Holds a contactless angle sensor over the magnet on a swivelling shaft, in a vehicle's steering unit.

Datum: the shaft's axis, at the top of the steel tray that the shaft passes through.
- Magnet: 12 mm diameter, its face 15.5 mm above the tray; it turns and must never be touched.
- Sensor: flange with two M3 screws 15 mm to each side of the axis; a nose of 15 mm diameter reaches 2 mm below the flange. Air gap 1 to 3 mm.
- Fixing: two M6 screws through the tray at x = ±12, y = -50; they also hold a part below it.
- Springs of 30 mm diameter stand at x = ±60; another screw head at y = 50.
- A cross tube of 20 mm diameter runs along y overhead, and moves as the unit is raised. At its lowest its axis is at x = 30.3, 27.3 mm above the tray.
- The sensor weighs 15 g. Vibration from a hard floor.
- 120 a year.

The height follows from the sensor: magnet at 15.5 mm, a gap of 1.5 mm and a nose of 2 mm put the flange's seat 19 mm above the tray. The only screws are 50 mm to one side, so the bracket is a Z: a foot on the tray, a riser at y = -36, and a shelf that reaches over the axis to y = 16.

Sheet of 2 mm matches the nose, whose face ends flush with the shelf's underside. The gap can close by 0.5 mm or open by 1.5 mm before the sensor leaves its range, which folding can hold. The width of 44 mm carries both M3 clinch nuts and stays 23 mm from the springs; it also keeps the overhang stiff for a 15 g sensor. The cross tube is nearer: at its lowest it clears the shelf's edge by 1.7 mm, so the shelf must not grow wider there.

The nose sits in a 15.3 mm hole, which centres it. Aluminium 5052-H32 is laser-cut, folded and left bare; the M3 clinch nuts and screws are of austenitic stainless steel. DC01 would be stiffer, but it is a magnetic steel, and it would surround the nose level with its face, 1.5 mm above the magnet and less than 2 mm outside its rim: it would draw off part of the field that the sensor reads, and could falsify the steering angle. Aluminium bends three times as far, yet under ten times their own weight the shelf and sensor sink less than 0.1 mm, of the 0.5 mm by which the gap can close.

The model, in build123d:

```python
"""Pot bracket. Origin: on the shaft's axis at the floor, 153 below the tray's top; z points up."""

from build123d import *

SHEET = 2  # aluminium: steel round the sensor's nose would draw off the magnet's field
STOUT = 3
CLEAR = {3: 3.4, 4: 4.5, 5: 5.5, 6: 6.6, 8: 9, 10: 10.5}  # ISO 273 clearance holes
CLINCH = {3: (4.2, 6.3, 1.5), 4: (5.4, 7.9, 2), 5: (6.4, 8.7, 2), 6: (8.7, 11, 4)}  # self-clinching nuts: hole, body, height
SIDES = (-1, 1)
Z = Vector(0, 0, 1)
SWIVEL_BEARING = (25, 47, 12)
DRUM_Z = 123
DRUM_LIP = 3
DRUM_H = DRUM_LIP + 2 * SWIVEL_BEARING[2]
TRAY_Z = DRUM_Z + DRUM_H
POT_FOOT_XY = [(s * 12, -50) for s in SIDES]
POT_Z = 172
POT_HOLES = [(s * 15, 0) for s in SIDES]
POT_NOSE = 15


def at_x(x):
    """The plane across x; its sketches read (y, z)."""
    return Plane.YZ.offset(x)


def at_z(z):
    return Plane.XY.offset(z)


def outline(points, radius=0):
    """A closed polygon; a point's third number rounds that corner."""
    with BuildSketch() as sketch:
        Polygon(*[p[:2] for p in points], align=None)
        for point in points:
            if r := point[2] if len(point) > 2 else radius:
                fillet(sketch.vertices().sort_by_distance((*point[:2], 0))[0], r)
    return sketch.sketch


def folded(points, t, radius=None):
    """The section of a sheet that is bent square at each point. One face runs through them; the metal lies to the right."""
    radius, path = radius or t, [Vector(p) for p in points]
    ways = [(b - a).normalized() for a, b in zip(path, path[1:])]
    rights = [way.cross(Z) * t for way in ways]
    near, far = [(path[0], 0)], [(path[0] + rights[0], 0)]
    for k, corner in enumerate(path[1:-1]):
        turns_right = ways[k].cross(ways[k + 1]).Z < 0
        near.append((corner, radius + t * turns_right))
        far.append((corner + rights[k] + rights[k + 1], radius + t * (not turns_right)))
    near.append((path[-1], 0))
    far.append((path[-1] + rights[-1], 0))
    return outline([(p.X, p.Y, r) for p, r in near + far[::-1]])


def drill(plane, points, d, depth):
    """Holes that reach this far to either side of the plane."""
    with Locations(*[plane.location * Pos(*p) for p in points]):
        Hole(d / 2, depth)


foot = TRAY_Z + STOUT + SHEET
with BuildPart() as bracket:
    extrude(at_x(0) * folded([(-58, foot), (-36, foot), (-36, POT_Z), (16, POT_Z)], SHEET), 22, both=True)
    drill(at_z(foot), POT_FOOT_XY, CLEAR[6], SHEET)
    drill(at_z(POT_Z), [(0, 0)], POT_NOSE + 0.3, SHEET)
    drill(at_z(POT_Z), POT_HOLES, CLINCH[3][0], SHEET)

result = bracket.part
```
